- Number needed: 600 a year, two in each machine.
- Purpose: hold a rubber buffer under a tipping deck, as a stop beyond its working range.
- Datum: top face of a 12 mm steel plate, which has an M10 thread right through on the post's axis.
- The buffer is 25 across and 20 high, with an M6 stud 18 long. Its top must lie 126.5 above the datum.
- The deck comes down flat on the buffer and squeezes it by 3.5 mm at most, where another stop takes over; allow 1.4 kN.
- A bearing stand begins 21 mm from the axis.
- Dry, indoors.

Height decides this piece: 126.5 less the 20 mm buffer leaves a post of 106.5. I turn it from 16 mm free-cutting bar, with an M10 stud 11 long that stays inside the 12 mm plate. A relief behind the thread lets the shoulder seat flat. The shoulder then passes the load straight into the plate, and the thread only keeps the post in place.

The other end is tapped M6, 20 deep, for the buffer's 18 mm stud.

A 5 mm cross hole at half height takes a tommy bar for tightening, so the round bar needs no milled flats. That is the weakest section, with about 120 mm² left: 1,400 / 120 = 12 MPa. At 16 across, the post stands 13 mm clear of the bearing stand.

The model, in FreeCAD:

```python
"""Buffer post."""

import FreeCAD as App
import Part
from FreeCAD import Vector

RIGHT = Vector(1, 0, 0)
UP = Vector(0, 0, 1)
PITCH = {3: 0.5, 4: 0.7, 5: 0.8, 6: 1, 8: 1.25, 10: 1.5, 12: 1.75, 16: 2}
TAP_DRILL = {3: 2.5, 4: 3.3, 5: 4.2, 6: 5, 8: 6.8, 10: 8.5, 12: 10.2, 16: 14}
LEAD_IN = 0.5
TOMMY = 5  # cross hole for a tommy bar
SHEET = 1.5
CAB_Z = 90
POST_L = 340
FRAME_Z = CAB_Z + SHEET
FRAME_TOP = FRAME_Z + POST_L
PAD = (30, 15, 60)
BASE_T = 12
BASE_Z = FRAME_TOP + PAD[1]
BASE_TOP = BASE_Z + BASE_T
PIVOT_Z = 605
CHEEK_KEEL = 20
BUFFER_H = 20
BUFFER_POST_D = 16
BUFFER_STUD = (10, 11)
BUFFER_POST_L = PIVOT_Z - CHEEK_KEEL - BUFFER_H - BASE_TOP


def drilled(d, depth, p, way):
    """A hole from p into the face that looks along way."""
    return Part.makeCylinder(d / 2, depth, p, -way)


def tapped(d, depth, p, way):
    """A blind thread, drilled three pitches deeper."""
    thread = drilled(d, depth, p, way)
    return thread.fuse(drilled(TAP_DRILL[d], depth + 3 * PITCH[d], p, way))


def turned(outline):
    """The solid of an outline of (radius, z) about z."""
    points = [Vector(r, 0, z) for r, z in outline]
    face = Part.Face(Part.makePolygon(points + points[:1]))
    return face.revolve(Vector(0, 0, 0), UP, 360)


(d, stud), R, top = BUFFER_STUD, BUFFER_POST_D / 2, BUFFER_POST_L
post = turned([(0, -stud), (d / 2 - 1.1, -stud), (d / 2, 1.1 - stud), (d / 2, -2.5), (d / 2 - 1.1, -2.5), (d / 2 - 1.1, 0), (R, 0), (R, top - LEAD_IN), (R - LEAD_IN, top), (0, top)])
post = post.cut(tapped(6, 20, Vector(0, 0, top), UP))
post = post.cut(drilled(TOMMY, 2 * R + 2, Vector(R + 1, 0, top / 2), RIGHT))

result = post
Part.show(result)
```
